In a laboratory gantry, this piece ties a 6 mm wide toothed belt to the travelling carriage, strikes the end buffers and trips the home switch. All places are from the carriage's front face, its middle, and the back of the belt, on which the piece lies. The carriage has M3 clearance holes 14 mm to either side, 4 mm up. The belt's middle runs 28.5 mm ahead of the face, and a toothed jaw below it has M2.5 threads 4 mm to either side, 23.7 mm ahead. An 18 mm roller turns at the middle, its screw head ending 14.8 mm ahead; two more stand 36 mm to either side. The 10 mm buffers lie 17.5 mm ahead and 4.8 mm up, and must be met 46 mm from the middle. An inductive switch with a 3 mm range on all metals, aluminium too, has its face 32.5 mm ahead. The belt pulls 25 N; a stop at 0.3 m/s with 4.2 kg gives about 150 N. 400 a year.

Three jobs fall at nearly the same height, so one flat piece 8 mm thick can do them all, milled in outline from 6061 plate.

Two legs, 8 mm wide, reach back to the carriage and leave 20 mm between them, 1 mm clear of the roller on each side. The cross-piece starts 15.4 mm ahead of the face, just past the roller's screw head. Its front edge ends 31.7 mm ahead: it covers the belt's full width and passes the switch at 0.8 mm, well within range.

Wings 5 mm deep reach out to 46 mm on each side and meet the buffers end-on, so they are pressed and hardly bent. The stop's load bends the legs: 150 N x 17.5 mm, shared by two 8 x 8 mm roots, gives about 15 MPa.

The legs are tapped M3, 9 mm deep, from behind. Two plain 2.9 mm holes let the jaw's screws through from above. Inside corners have a radius of 3.5 mm for the cutter.

The part in CadQuery (millimetres):

```python
"""X anchor. The carriage's front face is at y = 91, and ahead of it is toward -y; x = 0 is its middle, and the belt's back is at z = 0."""

import cadquery as cq

PITCH = {2: 0.4, 2.5: 0.45, 3: 0.5, 4: 0.7, 5: 0.8, 6: 1, 10: 1}  # ISO metric; M10 is fine
CORE = {2: 1.6, 2.5: 2.05, 3: 2.5, 4: 3.3, 5: 4.2, 6: 5, 10: 9}
CLEAR = {2: 2.4, 2.5: 2.9, 3: 3.4, 4: 4.5, 5: 5.5, 6: 6.6}
PULLEY_OFF = 12  # motor flange to the belt's middle
ANCHOR_T = 8
GRIP_SCREWS, GRIP_OFF = (-4, 4), 4.8
WEB = (50.5, 54.5)
X_BELT_Y = WEB[0] + PULLEY_OFF
CARRIAGE_Y = (91, 99)
CARRIAGE_W = 92
X_ANCHOR_LEGS = (-14, 14)


def about(size, middle=0):
    return (middle - size / 2, middle + size / 2)


def tap(face, d, places, depth):
    """Blind threads, drilled two pitches deeper."""
    return (
        face.pushPoints(places).hole(d, depth)
        .pushPoints(places).hole(CORE[d], depth + 2 * PITCH[d])
    )


inner, outer = about(ANCHOR_T, X_ANCHOR_LEGS[1])

# its wings meet the buffers, its front edge passes over the home switch, its legs straddle a roller
right = [
    (outer, X_BELT_Y - 3.2),
    (outer, 69.5),
    (CARRIAGE_W / 2, 69.5),
    (CARRIAGE_W / 2, 74.5),
    (outer, 74.5),
    (outer, CARRIAGE_Y[0]),
    (inner, CARRIAGE_Y[0]),
    (inner, 75.6),
]
anchor = (
    cq.Workplane("XY")
    .polyline(right + [(-x, y) for x, y in reversed(right)])
    .close()
    .extrude(ANCHOR_T)
)

# the inside corners of the wings and legs
anchor = (
    anchor.edges("|Z")
    .filter(lambda e: abs(e.Center().x) < outer + 1 and 69 < e.Center().y < 76)
    .fillet(3.5)
)

anchor = (
    anchor.faces(">Z")
    .workplane(origin=(0, 0, ANCHOR_T))
    .pushPoints([(x, X_BELT_Y + GRIP_OFF) for x in GRIP_SCREWS])
    .hole(CLEAR[2.5])
)

back = anchor.faces(">Y").workplane(origin=(0, CARRIAGE_Y[0], ANCHOR_T / 2))
anchor = tap(back, 3, [(x, 0) for x in X_ANCHOR_LEGS], 9)

result = anchor
```
